A hydraulic cylinder raises the machine's main arm by pushing on a pin under it. A pair of lugs carries that pin; design one of them (two per machine, 400 a year). Datum: the pin's axis, with forward along the arm. The pin is 40 mm in diameter, and a taper sleeve locks each end by reaching about 12 mm into the lug from outside, under a 58 mm flange. The cylinder's eye needs 86 mm between the lugs. The arm's underside passes 85 mm above the pin, rising 4.3° forward. Lugs may stand on it from 115 mm behind the pin to 130 mm ahead. Inside the arm, cross plates stand about 105 mm behind and 110 mm ahead. The cylinder pushes 115.6 kN at relief and pulls 79 kN. As the arm swings, that force turns from square to the arm to nearly along it.

The force that runs along the arm sets the shape. Each lug then carries about 56 kN on a lever of 85 mm, or 4.8 kNm at its foot. A foot 220 mm long in 15 mm plate has a section modulus of 121,000 mm³, so the stress is 39 MPa. The foot runs from 110 mm behind the pin to 110 mm ahead, which brings its ends to the arm's cross plates, where the wall is stiff.

From there the sides run straight to a 42 mm radius round the pin. That leaves 22 mm of metal beside the bore: 39.5 kN of pull over 2 × 22 × 15 mm is 60 MPa. It also carries the sleeve's flange. The pin bears through the sleeve, on 12 mm of the bore, so bearing at full push is 57.8 kN / (40 × 12) = 120 MPa, a third of the yield strength of S355.

The 15 mm thickness holds the whole length of the sleeve. The lug is laser-cut S355, welded on, and its 40 mm bore is finished in line with its partner's.

The model, in CadQuery:

```python
"""Lift lug. The origin is the arm's rear pivot, with X forward along the arm and Y up; the brief's datum, the pin's axis, is at RAM_2_PIN."""

import math
import cadquery as cq

LUG_T = 15
RAM_2_PIN = (290, -200)
ARM_2_BELLY = ((175, -124), (900, -70), (1200, -86))


def heading(a, b):
    return math.degrees(math.atan2(b[1] - a[1], b[0] - a[0]))


def on_link(origin, angle, point):
    c, s = math.cos(math.radians(angle)), math.sin(math.radians(angle))
    return origin[0] + point[0] * c - point[1] * s, origin[1] + point[0] * s + point[1] * c


def height_on(a, b, x):
    return a[1] + (b[1] - a[1]) * (x - a[0]) / (b[0] - a[0])


def lug_plate(pin, r, wall, start, end):
    """A lug that stands on a wall of the arm from start to end."""
    a = (start, height_on(*wall, start))
    b = (end, height_on(*wall, end))
    # the flanks meet the round end at its tangent points
    normal_b = heading(pin, b) + math.degrees(math.acos(r / math.dist(pin, b)))
    normal_a = heading(pin, a) - math.degrees(math.acos(r / math.dist(pin, a)))
    return (
        cq.Workplane("XY")
        .moveTo(*a)
        .lineTo(*b)
        .lineTo(*on_link(pin, normal_b, (r, 0)))
        .threePointArc((pin[0], pin[1] - r), on_link(pin, normal_a, (r, 0)))
        .close()
        .moveTo(*pin)
        .circle(40 / 2)
        .extrude(LUG_T)
    )


result = lug_plate(RAM_2_PIN, 42, ARM_2_BELLY[:2], 400, 180)
```
